Please design the hub that joins a plastic idler wheel to its bearings. The wheel is a polyethylene disc, 214 mm in diameter and 44 mm wide; its bore will be made to suit you, up to 60 mm. Take its mid-plane as datum.

Two sealed bearings, 20 x 47 x 14 mm, lie symmetrically about the datum, with a 12 mm spacer between their inner rings. The axle stands still and the hub turns. Outboard of the bearings, a 28 mm spacer and a 30 mm washer fill the axle from 20 to 35 mm.

The rubber track loads the wheel with up to 1.6 kN radially, and pushes it sideways with about 400 N when the vehicle skids round. The disc must neither creep round nor walk off the hub. Expect mud and water. We make 400 a year.

Polyethylene is too soft to hold bearings, so they sit in steel. The hub is turned from S355 tube, which leaves little to bore out.

The outer rings turn under the load, so their seats are 46.98 mm for a light press fit. A 41 mm land, 12 mm wide, separates them and matches the spacer.

The disc sits on a 55 mm diameter, with its bore 0.1 mm smaller. That grip alone does not stop it creeping round: polyethylene grows by about 0.18 mm per metre and kelvin and steel by 0.012, so the bore gains (0.18 - 0.012) x 0.055 = 0.009 mm per kelvin, and the 0.1 mm is gone when the wheel is 11 K warmer than at fitting. So the seat has a straight knurl of 1.6 mm pitch between shoulder and groove, rolled before the bearing seats are bored. Its 108 ridges stand 0.4 mm above the 55 mm and bite into the disc. They are 40 mm long and end 2 mm short of shoulder and groove; the program leaves out the furrows that rolling presses between them. At 40 K warmer the bore draws back from them by only 0.18 mm all round. Their hold is to be tested on a warm wheel. Sideways it is trapped between a 58 mm shoulder outboard and a circlip inboard, 44 mm apart. The circlip's groove is 52 mm in diameter and still leaves 2.5 mm of wall over the bearing bore. The hub runs on to 28 mm inboard, to leave a land behind that groove.

Outboard it extends to 35 mm with a 50 mm mouth, and so surrounds the axle's spacer and washer. It is zinc-plated except on the bearing seats.

CAD program (build123d, mm):

```python
"""Idler hub."""

from build123d import *

LEAD_IN = 0.5
WHEEL_W = 44
WHEEL_BEARING = (20, 47, 14)  # 6204, sealed on both sides
HUB_W = 40
HUB_LAND_D = 41
HUB_SEAT_D = WHEEL_BEARING[1] - 0.02
IDLER_HUB_D, IDLER_HUB_OUT, IDLER_HUB_MOUTH = 58, 35, 50
IDLER_SEAT_D = 55
IDLER_HUB_IN = -28
IDLER_GROOVE = (52, 2.15)
IDLER_KNURL, IDLER_KNURL_Z = (108, 0.4), (-20, 20)  # straight, 1.6 pitch, rolled: number of ridges and their height over the seat; the furrows between them are left out
SPACER_L = HUB_W - 2 * WHEEL_BEARING[2]


def chamfered(outline):
    """The points (diameter, z) of an outline whose corners are (diameter, z) or (diameter, z, chamfer)."""
    corners = [Vector(c[0] / 2, c[1]) for c in outline]
    points = []
    for k, corner in enumerate(outline):
        here, neighbours = corners[k], (corners[k - 1], corners[(k + 1) % len(corners)])
        points += [here + (other - here).normalized() * corner[2] for other in neighbours] if len(corner) > 2 else [here]
    return [(round(2 * p.X, 6), round(p.Y, 6)) for p in points]


def turned(outline):
    """A solid of revolution about z."""
    with BuildPart() as piece:
        with BuildSketch(Plane.XZ):
            with BuildLine():
                Polyline([(d / 2, z) for d, z in chamfered(outline)], close=True)
            make_face()
        revolve(axis=Axis.Z)
    return piece.part


def ring(bore, outside, z0, z1):
    return turned([(bore, z0), (outside, z0), (outside, z1), (bore, z1)])


def bearing_seats():
    """The bore of a wheel hub from the outer bearing's shoulder to the inner one's."""
    return [(HUB_SEAT_D, SPACER_L / 2), (HUB_LAND_D, SPACER_L / 2), (HUB_LAND_D, -SPACER_L / 2), (HUB_SEAT_D, -SPACER_L / 2)]


IDLER_HUB_OUTLINE = [(IDLER_SEAT_D, IDLER_HUB_IN, 1), (IDLER_SEAT_D, WHEEL_W / 2), (IDLER_HUB_D, WHEEL_W / 2), (IDLER_HUB_D, IDLER_HUB_OUT, 1), (IDLER_HUB_MOUTH, IDLER_HUB_OUT, LEAD_IN),
                     (IDLER_HUB_MOUTH, HUB_W / 2 + 2), (HUB_SEAT_D, HUB_W / 2), *bearing_seats(), (HUB_SEAT_D, IDLER_HUB_IN, LEAD_IN)]
IDLER_GROOVE_Z = (-WHEEL_W / 2 - IDLER_GROOVE[1], -WHEEL_W / 2)

with BuildPart() as hub:
    add(turned(IDLER_HUB_OUTLINE))
    add(ring(IDLER_GROOVE[0], IDLER_HUB_D, *IDLER_GROOVE_Z), mode=Mode.SUBTRACT)
    ridges, height = IDLER_KNURL
    with BuildSketch(Plane.XY.offset(IDLER_KNURL_Z[0])):  # they keep the disc from creeping round
        with PolarLocations(IDLER_SEAT_D / 2, ridges):
            Polygon((height, 0), (-height / 2, 1.5 * height), (-height / 2, -1.5 * height), align=None)
    extrude(amount=IDLER_KNURL_Z[1] - IDLER_KNURL_Z[0])

result = hub.part
```
